- Carries the rubber buffer that ends a jib's swing.
- Datum: the point midway between its two M10 bolts, on the flat steel it stands on. The bolts are 46 mm apart on a line through the jib's pivot, which is 128 mm away. Their heads are 6.4 mm high.
- The jib's rail, 48 mm wide and 44 mm high, passes with its underside 19 mm above the datum. It must stop with its centreline over the bolts.
- Buffer: 40 mm across, 20 mm thick, with an M10 stud 7 mm long; it meets the rail's side.
- Load: 2.9 kN on the buffer, from a 370 N m swing.
- Room: 57 mm outward from the datum, where a hose hanger sweeps past, and 49 mm inward, where the head of another bolt stands on the same steel. Behind the buffer, the flat face of a steel column stands 52.3 mm from the bolt line.
- 120 a year, in a dusty room.

An angle does this job: a foot under the rail and an upright beside it. It is 8 mm S235, laser-cut, bent once, tapped and zinc plated.

The upright's inner face is 44 mm from the bolt line, which is half the rail plus the buffer. The buffer's centre is 40 mm up, close to the middle of the rail. Its lower edge then sits at 20 mm, just where the 12 mm inside bend ends, so it beds on flat steel. The 8 mm wall takes the whole 7 mm stud in its own thread, with no nut behind. There is no room for one: the upright's outer face, at 52 mm, clears the column by only 0.3 mm. If the steel runs thick, the 11 mm bolt holes let the bracket move 0.5 mm away from the column.

Over the foot the bolt heads reach 14.4 mm, which leaves 4.6 mm under the rail.

The width is 76 mm. At the bend, 2.9 kN × 36 mm over 811 mm³ gives 129 MPa, a little over half of yield.

The part in FreeCAD (millimetres):

```python
"""Stop bracket."""

import math
import FreeCAD as App
import Part
from FreeCAD import Vector

CLEAR = {4: 4.5, 5: 5.5, 6: 6.6, 8: 9, 10: 11, 12: 13.5, 16: 17.5}
RAIL_W = 48
STOP_L = 76
STOP_T = 8
STOP_R = 12
STOP_BOLTS = 46
STOP_FOOT = 18
STOP_H = 60
STOP_BUFFER = (40, 20)
STOP_THREAD = 10
STOP_FACE = RAIL_W / 2 + STOP_BUFFER[1]
STOP_BUFFER_Z = STOP_H - STOP_BUFFER[0] / 2


def make_stop_bracket():
    """Its foot lies on z = 0; the rail stops over the bolts, along x."""
    x = -STOP_L / 2
    back = STOP_FACE + STOP_T
    outer = STOP_R + STOP_T
    bend_y, bend_z = STOP_FACE - STOP_R, STOP_T + STOP_R
    c = math.cos(math.radians(45))

    p1 = Vector(x, -STOP_FOOT, 0)
    p2 = Vector(x, bend_y, 0)
    p3 = Vector(x, back, bend_z)
    p4 = Vector(x, back, STOP_H)
    p5 = Vector(x, STOP_FACE, STOP_H)
    p6 = Vector(x, STOP_FACE, bend_z)
    p7 = Vector(x, bend_y, STOP_T)
    p8 = Vector(x, -STOP_FOOT, STOP_T)
    outer_mid = Vector(x, bend_y + outer * c, bend_z - outer * c)
    inner_mid = Vector(x, bend_y + STOP_R * c, bend_z - STOP_R * c)

    profile = Part.Wire([
        Part.LineSegment(p1, p2).toShape(),
        Part.Arc(p2, outer_mid, p3).toShape(),
        Part.LineSegment(p3, p4).toShape(),
        Part.LineSegment(p4, p5).toShape(),
        Part.LineSegment(p5, p6).toShape(),
        Part.Arc(p6, inner_mid, p7).toShape(),
        Part.LineSegment(p7, p8).toShape(),
        Part.LineSegment(p8, p1).toShape(),
    ])
    bracket = Part.Face(profile).extrude(Vector(STOP_L, 0, 0))

    for bolt_x in (-STOP_BOLTS / 2, STOP_BOLTS / 2):
        bracket = bracket.cut(Part.makeCylinder(CLEAR[10] / 2, STOP_T + 2, Vector(bolt_x, 0, -1)))
    return bracket.cut(Part.makeCylinder(
        STOP_THREAD / 2, STOP_T + 2, Vector(0, STOP_FACE - 1, STOP_BUFFER_Z), Vector(0, 1, 0)))


result = make_stop_bracket()
Part.show(result)
```
